The shell closes the base of a picking robot that weighs 85 kg loaded. Heights are from the floor; runs follow the outline from the middle of the front.

- Outline, shared with the deck above: 510 × 446 mm; front and sides bowed R700, rear R480; corners R115 front, R125 rear.
- The deck's skirt lies 4.8 mm inside it, from 303 up. A floor plate, 29 to 33.8 high, ends 6.5 mm inside.
- Front: charging block 106.8 × 35.4 at 130; docking eye 19.4 × 5.4 at 265; lamp lenses 153.7 × 12.7 at 247, starting at runs ±50.15.
- Sonars, 13.6 mm across, at runs ±556, 84 high.
- A scanner looks out at 255 ± 15, from run 512 on each side round the rear.
- Below that, a 280 mm wide service opening at the rear.

Worst knock: 3.8 J, on the front: the robot travels rear first, and may back into a rack at 0.3 m/s. Indoors, 5 to 35 °C. 200 a year.

The outline has only wide bows and corners of R115 or more, so one ABS sheet can be laser-cut flat, with its windows, and bent hot round a form. That suits 200 a year without a half-metre mould.

The sheet is 4 mm thick. This leaves 0.8 mm to the deck's skirt and 2.5 mm to the floor plate. It runs from 27 to 311 mm high: over the floor plate's edge below, and 8 mm up over the skirt above.

The ends must meet somewhere. I put the joint at the rear, above the scanner's slot, where the wall is a brow only 39 mm high instead of 284. The slot itself is 34 mm high, and the service opening runs from it down through the lower rim.

Both rims are rounded 3 mm outside, where hands and legs meet them. The charging block gets a window of 108 × 36, each lamp lens 154 × 13 starting at run ±50, the eye 20 × 6 and the sonars 14 mm holes. The 3.8 J knock is to be tested.

The part in build123d (millimetres):

```python
"""Shell. One sheet wrapped round the base. Its ends meet in the brow over the scanner's slot.

z = 0 at its lower edge, 27 above the floor. The front faces -y.
"""

import math
from build123d import *

HALF_WIDTH, WIDEST_Y, FRONT_Y = 255, -25, -219
REAR_Y, REAR_BOW = 227, 480
FRONT_BOW, SIDE_BOW, FRONT_CORNER, REAR_CORNER = 700, 700, 115, 125
SHELL_T, SHELL_Z, SHELL_TOP, SHELL_EDGE = 4, 27, 311, 3
SLOT_RUN, SLOT_Z, SLOT_TOP = 512, 238, 272  # the scanner looks out here
PANEL_HALF = 140
LAMP_RUN = 50
LAMP_L = 154
LAMP_Z = 247
LAMP_H = 13
EYE_W, EYE_H, EYE_Z = 20, 6, 265  # infrared docking eye
CHARGE_W, CHARGE_H, CHARGE_Z = 108, 36, 130
SONAR_RUN, SONAR_Z, SONAR_D = 556, 84, 14
UP = (0, 0, 1)


def radial(centre, radius, angle):
    return centre[0] + radius * math.cos(angle), centre[1] + radius * math.sin(angle)


def plan_arcs():
    """The right half of the base's outline from the front round to the rear: (centre, radius, start, end) for each arc."""
    front, side, rear = (0, FRONT_Y + FRONT_BOW), (HALF_WIDTH - SIDE_BOW, WIDEST_Y), (0, REAR_Y - REAR_BOW)
    toward = lambda a, b: math.atan2(b[1] - a[1], b[0] - a[0])

    def corner(centre, bow, r, way):
        span = math.dist(side, centre)
        spread = math.acos((span**2 + (SIDE_BOW - r) ** 2 - (bow - r) ** 2) / (2 * span * (SIDE_BOW - r)))
        return radial(side, SIDE_BOW - r, toward(side, centre) + way * spread)

    near, far = corner(front, FRONT_BOW, FRONT_CORNER, -1), corner(rear, REAR_BOW, REAR_CORNER, 1)
    turns = [-math.pi / 2, toward(front, near), toward(side, near), toward(side, far), toward(rear, far), math.pi / 2]
    return list(zip((front, near, side, far, rear), (FRONT_BOW, FRONT_CORNER, SIDE_BOW, REAR_CORNER, REAR_BOW), turns, turns[1:]))


PLAN = plan_arcs()
JOINS = [sum(r * (b - a) for _, r, a, b in PLAN[:k]) for k in range(6)]  # the runs at which the arcs meet
HALF_RUN = JOINS[-1]
PANEL_RUN = HALF_RUN - PANEL_HALF


def wall(run, z=0, inset=0):
    """A plane on the base's wall: x along it, y up, z outward. A negative run lies on the left."""
    side, run = math.copysign(1, run), abs(run)
    if run > HALF_RUN:
        side, run = -side, 2 * HALF_RUN - run
    k = min(sum(run > j for j in JOINS[1:]), 4)
    centre, radius, start, _ = PLAN[k]
    angle = start + (run - JOINS[k]) / radius
    (x, y), out = radial(centre, radius - inset, angle), (side * math.cos(angle), math.sin(angle))
    return Plane((side * x, y, z), (-out[1], out[0], 0), (*out, 0))


def wall_arcs(start, end, inset, z=0):
    joins = sorted(j for r in JOINS[1:5] for j in (r, -r, 2 * HALF_RUN - r))
    runs = [start, *(j for j in joins if start + 0.01 < j < end - 0.01), end]
    return [Edge.make_three_point_arc(*(wall(r, z, inset).origin for r in (a, (a + b) / 2, b))) for a, b in zip(runs, runs[1:])]


def plan(inset=0, z=0):
    """The base's outline, set in."""
    return Face(Wire(wall_arcs(-JOINS[4], 2 * HALF_RUN - JOINS[4], inset, z)))


def band(start, end, outer, inner, z=0):
    """A strip along the base's wall between two runs and two insets."""
    ends = [Edge.make_line(wall(r, z, outer).origin, wall(r, z, inner).origin) for r in (start, end)]
    return Face(Wire(wall_arcs(start, end, outer, z) + wall_arcs(start, end, inner, z) + ends))


def shell_windows():
    """Square windows in the shell: (first run, last run, middle height, height)."""
    lamps = [(LAMP_RUN, LAMP_RUN + LAMP_L, LAMP_Z, LAMP_H), (-LAMP_RUN - LAMP_L, -LAMP_RUN, LAMP_Z, LAMP_H)]
    return lamps + [(-EYE_W / 2, EYE_W / 2, EYE_Z, EYE_H), (-CHARGE_W / 2, CHARGE_W / 2, CHARGE_Z, CHARGE_H)]


def outer_rim(part, end):
    """The outer edges of a wall's top (-1) or bottom (0) face."""
    edges = part.edges().group_by(Axis.Z)[end].filter_by(GeomType.CIRCLE)
    return [e for e in edges if min(abs(e.radius - r) for _, r, _, _ in PLAN) < 0.01]


with BuildPart() as shell:
    extrude(plan(), SHELL_TOP - SHELL_Z, dir=UP)
    extrude(plan(SHELL_T), SHELL_TOP - SHELL_Z, dir=UP, mode=Mode.SUBTRACT)
    fillet(outer_rim(shell, 0) + outer_rim(shell, -1), SHELL_EDGE)
    extrude(band(SLOT_RUN, 2 * HALF_RUN - SLOT_RUN, -1, SHELL_T + 1, SLOT_Z - SHELL_Z), SLOT_TOP - SLOT_Z, dir=UP, mode=Mode.SUBTRACT)
    extrude(band(PANEL_RUN, 2 * HALF_RUN - PANEL_RUN, -1, SHELL_T + 1), SLOT_TOP - SHELL_Z - 1, dir=UP, mode=Mode.SUBTRACT)  # the service opening
    for start, end, z, high in shell_windows():
        extrude(band(start, end, -1, SHELL_T + 1, z - high / 2 - SHELL_Z), high, dir=UP, mode=Mode.SUBTRACT)
    with Locations(*[wall(side * SONAR_RUN, SONAR_Z - SHELL_Z).location for side in (1, -1)]):
        Cylinder(SONAR_D / 2, 4 * SHELL_T, mode=Mode.SUBTRACT)

result = shell.part
```
